- Holds a pipetting needle at its top, joins it to a hose and makes its electrical contact.
- Datum: the seat on a flanged brass insert, M5, 8 mm long over its flange of 8.5 mm. A solder tag, 0.3 mm thick with a 5.3 mm hole, lies on the flange and must be pinched on bare metal.
- Under the insert is an insulating bore, 4.5 mm across, which ends 11.3 mm below the tag's top.
- Needle: stainless tube, 2.4 mm outside, to be joined for good and tight at 2 bar.
- Hose: 1/4-28 flat-bottomed fitting from above, 6.4 mm deep.
- Load: up to 32 N along the needle.
- Changed by hand tool in the field. Samples are serum and water-based reagents.
- 300 hubs a year.

Needle and hub become one spare part, so I make the hub of 316 like a sample-proof needle and laser-weld the two. It is turned from bar and passivated after welding.

The needle runs right through a 2.45 mm bore to the port's floor, where the hose's ferrule seals. The hose thus meets the needle end to end, but the hub as drawn still leaves a dead space: the gap round the needle, 0.025 mm wide, is open at the port's floor inside the ferrule's seal and runs 12.6 mm down to the weld. It holds 2.4 µl that no rinse reaches, which can taint the next sample and corrode the steel. Before hubs are made, the tight weld must move to the port's floor, all round the needle's end and faced flat for the ferrule; at the nose described below, three weld spots then hold the needle and let the gap vent.

The weld sits at the far end, on a nose 3.6 mm across and 3 mm long. The nose's wall is 0.58 mm, thin like the needle's, so both edges melt evenly. It passes through the M5 thread and ends 10 mm down, 1.3 mm clear of the bore's floor.

The M5 stud is 7 mm long, with a relief under the shoulder so that the shoulder closes flat on the solder tag. Above it is a hexagon, 10 mm across flats and 9 mm high. A common spanner fits it, and 1.8 mm of wall remains round the port's thread.

The model, in CadQuery:

```python
"""Needle hub. z = 0 is its shoulder, on the solder tag's top, 0.3 mm above the datum on the insert; the hose's port looks to +z."""

import math
import cadquery as cq

LEAD_IN = 0.3  # chamfer of seats, reamed holes and shaft ends
PITCH = {6.35: 0.907}  # 6.35 is 1/4-28 UNF
NEEDLE_D = 2.4
HUB_THREAD, HUB_STUD, HUB_RELIEF, HUB_NOSE, HUB_BODY, HUB_BORE = 5, 7, (3.9, 1.2), (3.6, 3), (10, 9), NEEDLE_D + 0.05
HUB_TIP = -HUB_STUD - HUB_NOSE[1]
PORT_D, PORT_THREAD, PORT_DEPTH = 6.35, 5, 6.4  # 1/4-28 UNF, flat-bottomed


def tap_drill(d):
    return round((d - PITCH[d]) * 20) / 20


def turned(profile):
    """A solid about z from its half section, as (diameter, z)."""
    points = [(d / 2, z) for d, z in profile]
    return cq.Workplane("XZ").polyline(points).close().revolve(360, (0, 0, 0), (0, 1, 0))


def stud(d, length, relief):
    """Half section of a threaded stud with its relief, from its tip to the shoulder at z = 0."""
    neck, width = relief
    return [(d - 2 * LEAD_IN, -length), (d, LEAD_IN - length), (d, -width), (neck, -width), (neck, 0)]


def hexagon(across_flats, height):
    return cq.Workplane("XY").polygon(6, across_flats / math.cos(math.radians(30))).extrude(height)


def hub_stud():
    """Half section from the tip of the nose, where the needle is welded, to the hexagon."""
    return [(HUB_NOSE[0], HUB_TIP), (HUB_NOSE[0], -HUB_STUD), *stud(HUB_THREAD, HUB_STUD, HUB_RELIEF)]


hub = (
    hexagon(*HUB_BODY)
    .union(turned([(0, HUB_TIP), *hub_stud(), (0, 0)]))
    .faces(">Z").workplane(origin=(0, 0, 0)).hole(HUB_BORE)
    .faces(">Z").workplane(origin=(0, 0, 0)).hole(PORT_D, PORT_THREAD)
    .faces(">Z").workplane(origin=(0, 0, 0)).hole(tap_drill(PORT_D), PORT_DEPTH)
)

result = hub
```
